We need the front wall of the multirotor's hub, 60 a year. It closes the gap between two horizontal plates 100 mm apart and holds the camera and radar head.

Datum: the middle of the plane that the head seats on from behind; x across, to the right as seen from the front, z up, y forward. Each plate has two M4 clearance holes at x = ±72, y = 4. The arm brackets on either side leave 200 mm at y = 0, and more further forward.

The head weighs 160 g and has two M4 threads at x = ±44, z = -37. Its housing is 120 x 64 mm, centred at x = 0, z = -12. Its camera face is 48 x 36 mm, centred at x = -24, z = -3, and stands 5 mm forward of the seat. The radar lens is 32 mm across at x = 28, z = -3, and stands 7 mm forward. Both need a free view and protection from knocks. Expect rain and grit.

The plate has to tie two hub plates together and guard two lenses, so its thickness does both jobs. At 8 mm it stands 1 mm proud of the radar lens, and leaves 2 mm of metal on either side of the M4 threads in its top and bottom edges.

The outline is 199 x 100 mm, which drops between the arm brackets. It is flat, so 6061 plate is laser-cut, then drilled and tapped in a jig for the edge holes, and anodised.

One 108 x 42 mm window serves both lenses with 3 mm to spare above and below the camera. A 76 x 18 mm window above it takes out about 30 g and needs a pane against rain. A 52 x 12 mm one lies between the sensor screws. The head's housing shuts the two lower windows from behind, but with a lap of only 1 mm at the bottom it would let rain in if fitted dry. So it is bedded in neutral-cure silicone, with a 3 mm fillet along its lower edge, where 6 mm of the plate's back is free. The same silicone fills the gaps of 0.5 mm and more at the plate's ends, from the front, once the plate is screwed in. It has to be cut before the head or the plate comes out. Bars of 7 mm stay between the windows and at the edges. The windows keep clear of the 13 mm deep threads at x = ±72. A shallow seam frames the two lower windows.

The part in build123d (millimetres):

```python
"""Nose bracket. Here y is up and z is forward, from the plane that the head seats on."""

import math
from build123d import *

CLEAR = {3: 3.4, 4: 4.5, 5: 5.5, 6: 6.6, 8: 9}  # clearance holes
ENGRAVED = (0.5, 0.3)  # seams in sheet: width and depth
ARM_ANGLES = (90, 147, 192, 237, 303, 348, 33)
HUB_GAP = 100
HALF_GAP = HUB_GAP / 2
WALL_R = 243
NOSE_T, NOSE_SCREW_X, SENSOR_SCREW_X, SENSOR_SCREW_Z = 8, 72, 44, -37
NOSE_WINDOWS = ((76, 18, 34), (108, 42, -3), (52, 12, -37))  # width, height, level; the head is bedded in sealant behind the lower two
NOSE_FRAME = (116, 68, 15, (0, -12))  # seam round the two lower windows: width, height, corner, middle
ROOT_W = 76
DOWN = (Align.CENTER, Align.CENTER, Align.MAX)
Y = Vector(0, 1, 0)
Z = Vector(0, 0, 1)
CUT = Mode.SUBTRACT


def facing(point, way=Z):
    """The place of a hole's mouth or a screw's head: its z points out of the work."""
    return Location(Plane(origin=point, z_dir=way))


def outline(corners):
    """A face through corners (x, y), rounded where a radius follows."""
    with BuildSketch(mode=Mode.PRIVATE) as sketch:
        Polygon(*[c[:2] for c in corners], align=None)
        for x, y, *radius in corners:
            if radius:
                fillet(sketch.vertices().sort_by_distance((x, y, 0))[0], radius[0])
    return sketch.sketch


def drill(places, d, depth, lead_in=0):
    """Holes in the part that is being built."""
    with Locations(*places):
        Cylinder(d / 2, depth, align=DOWN, mode=CUT)
        if lead_in:
            Cone(d / 2, d / 2 + lead_in, lead_in, align=DOWN, mode=CUT)


def engrave(area, z):
    """A seam just inside the edge of a flat area, in the top of the sheet that is being built."""
    with BuildSketch(mode=Mode.PRIVATE) as seam:
        add(area)
        offset(amount=-ENGRAVED[0], kind=Kind.INTERSECTION, mode=CUT)
    extrude(Pos(0, 0, z) * seam.sketch, ENGRAVED[1], -Z, mode=CUT)


def rounded(width, height, corner, at=(0, 0)):
    return outline([(at[0] + x * width / 2, at[1] + y * height / 2, corner) for x, y in ((-1, -1), (1, -1), (1, 1), (-1, 1))])


GAPS = [(b - a) % 360 for a, b in zip(ARM_ANGLES, ARM_ANGLES[1:] + ARM_ANGLES[:1])]
NOSE_BAY = 3


def bay_wall(k):
    """Distance from the hub's axis, and width, of the wall between two root brackets."""
    half = math.radians(GAPS[k] / 2) - math.atan2(ROOT_W / 2, WALL_R)
    r = math.hypot(WALL_R, ROOT_W / 2)
    return round(r * math.cos(half)), round(2 * r * math.sin(half)) - 2


with BuildPart() as nose:
    with BuildSketch():
        Rectangle(bay_wall(NOSE_BAY)[1], HUB_GAP)  # sealant fills the gaps at its ends
        for width, height, level in NOSE_WINDOWS:
            with Locations((0, level)):
                RectangleRounded(width, height, min(12, height / 2 - 0.5), mode=CUT)
    extrude(amount=NOSE_T)
    engrave(rounded(*NOSE_FRAME), NOSE_T)
    drill([(x, SENSOR_SCREW_Z, NOSE_T) for x in (-SENSOR_SCREW_X, SENSOR_SCREW_X)], CLEAR[4], NOSE_T)
    drill([facing((x, e * HALF_GAP, NOSE_T / 2), Y * e) for x in (-NOSE_SCREW_X, NOSE_SCREW_X) for e in (-1, 1)], 4, 13)

result = nose.part
```
